Background: a robot's gripper is turned by a small motor above and a reduction gear below. One part must join both to the wrist and keep them on one axis. Datum: tool axis and the wrist's underside, z up, x forward, in mm.

- Wrist opening: 40.2 along x, 44 along y. M3 threads in the underside at (±24.3, ±12.9).
- Motor: 40 square, face at z = 3, pilot 30 × 2, two M4 screws on a 46 circle at 45° and 225°.
- Gear: face at z = -5, flange 64, spigot 38 × 2, O-ring 38 × 1. Its four M3 screws go through to the wrist.
- A 5 mm zeroing pin comes up at (0, 26).
- Peak torque 18 N m; grease inside.
- 100 a year.

Motor and gear must share an axis, so both pilots, 30 mm and 38 mm, are bored in one chucking. That makes it a turned part, in bare 6061-T6, finished on the mill.

It is a disc 64 mm across and 5 mm thick, the size of the gear's flange. On top stands a rectangular tenon, 3 mm high and 0.05 mm smaller than the wrist's opening each way. It locates the whole drive, and the gear's four screws clamp it. At peak torque the joint must hold 18 / (4 × 0.0275) = 164 N at each screw.

The motor's two M4 screws thread into the part itself, so motor, adapter and gear can be built on the bench and go into the wrist as one unit. A step 0.8 mm deep round the gear's spigot takes the O-ring that keeps the grease in at the gear's face. The 30 mm bore lets grease up to the motor's face too, so the motor is set on the tenon with liquid gasket.

The model, in build123d:

```python
"""Wrist adapter. The motor stands on a tenon, which locates axis 4 between the wrist body's walls and the side plates."""

import math
from functools import cache
from build123d import *

def polar(radius, angle, start=(0, 0)):
    return (start[0] + radius * math.cos(math.radians(angle)), start[1] + radius * math.sin(math.radians(angle)))


def ring(circle, count, first=0):
    return [polar(circle / 2, first + k * 360 / count) for k in range(count)]


def both(*points):
    return [(x, side * y) for x, y in points for side in (1, -1)]


RUN = 0.05
LEAD = -0.5
CLEAR = {3: 3.4, 4: 4.5, 5: 5.5, 6: 6.6, 8: 9}
ZERO_PIN = 5
WRIST_IN = 22
MOTOR_ROOM = 40.2
TOOL_GEAR = 64
TOOL_SPIGOT = 38
TOOL_ADAPTER_T = 5
TOOL_GEAR_SCREWS, TENON_H, TOOL_ZERO = both(polar(27.5, 28), polar(27.5, 152)), 3, (0, 26)
TOOL_MOTOR_PILOT = 30
TOOL_MOTOR_SCREWS = ring(46, 2, 45)


class Profile(BaseSketchObject):
    """A closed outline through corners (x, y), (x, y, radius) or (x, y, -chamfer)."""

    def __init__(self, *corners, mode=Mode.ADD):
        super().__init__(Profile.face(corners), mode=mode)

    @staticmethod
    def face(corners):
        points, turns = [Vector(c[:2]) for c in corners], []
        for k, (p, corner) in enumerate(zip(points, corners)):
            back, on = (points[k - 1] - p).normalized(), (points[(k + 1) % len(points)] - p).normalized()
            size, half = (*corner, 0)[2], math.radians(back.get_angle(on)) / 2
            run = size / math.tan(half) if size > 0 else -size
            turns.append((p + back * run, size > 0 and p + (back + on).normalized() * (size / math.sin(half) - size), p + on * run))
        edges = []
        for (start, middle, end), (after, _, _) in zip(turns, turns[1:] + turns[:1]):
            if (end - start).length > 1e-6:
                edges.append(Edge.make_three_point_arc(start, middle, end) if middle else Edge.make_line(start, end))
            if (after - end).length > 1e-6:
                edges.append(Edge.make_line(end, after))
        face = Face(Wire(edges))
        return face if face.normal_at().Z > 0 else -face


class Disc(Cylinder):
    """A cylinder between two heights."""

    def __init__(self, d, low, high, mode=Mode.ADD):
        BasePartObject.__init__(self, Solid.make_cylinder(d / 2, high - low, Plane.XY.offset(low)), mode=mode)


@cache
def turned_wrist_adapter():
    t, spigot = TOOL_ADAPTER_T, TOOL_SPIGOT / 2
    with BuildPart() as adapter:
        with BuildSketch(Plane.XZ):  # the shallow step takes an O-ring 38 x 1
            Profile((spigot + 1.5, -t), (TOOL_GEAR / 2, -t, -0.3), (TOOL_GEAR / 2, TENON_H), (TOOL_MOTOR_PILOT / 2, TENON_H, -0.3), (TOOL_MOTOR_PILOT / 2, 2.2 - t),
                    (spigot, 2.2 - t), (spigot, 0.8 - t), (spigot + 1.5, 0.8 - t))
        revolve(axis=Axis.Z)
    return adapter.part


def on(body, frames, places=(Pos(),)):
    """Copies on a body (or on one body for each frame): every place in every frame."""
    frames = frames if isinstance(frames, list) else [frames]
    bodies = body if isinstance(body, list) else [body] * len(frames)
    return [(b, frame * place) for b, frame in zip(bodies, frames) for place in places]


with BuildPart() as adapter:
    with BuildSketch():
        RectangleRounded(MOTOR_ROOM - RUN, 2 * WRIST_IN - RUN, 2)
    extrude(amount=TENON_H)
    chamfer(adapter.edges().group_by(Axis.Z)[-1], -LEAD)
    Disc(TOOL_GEAR + 1, -TOOL_ADAPTER_T, 0)
    add(turned_wrist_adapter(), mode=Mode.INTERSECT)
    for places, d in ((TOOL_GEAR_SCREWS, CLEAR[3]), (TOOL_MOTOR_SCREWS, 4), ([TOOL_ZERO], ZERO_PIN)):
        with Locations(places):
            Hole(d / 2)

result = adapter.part
```
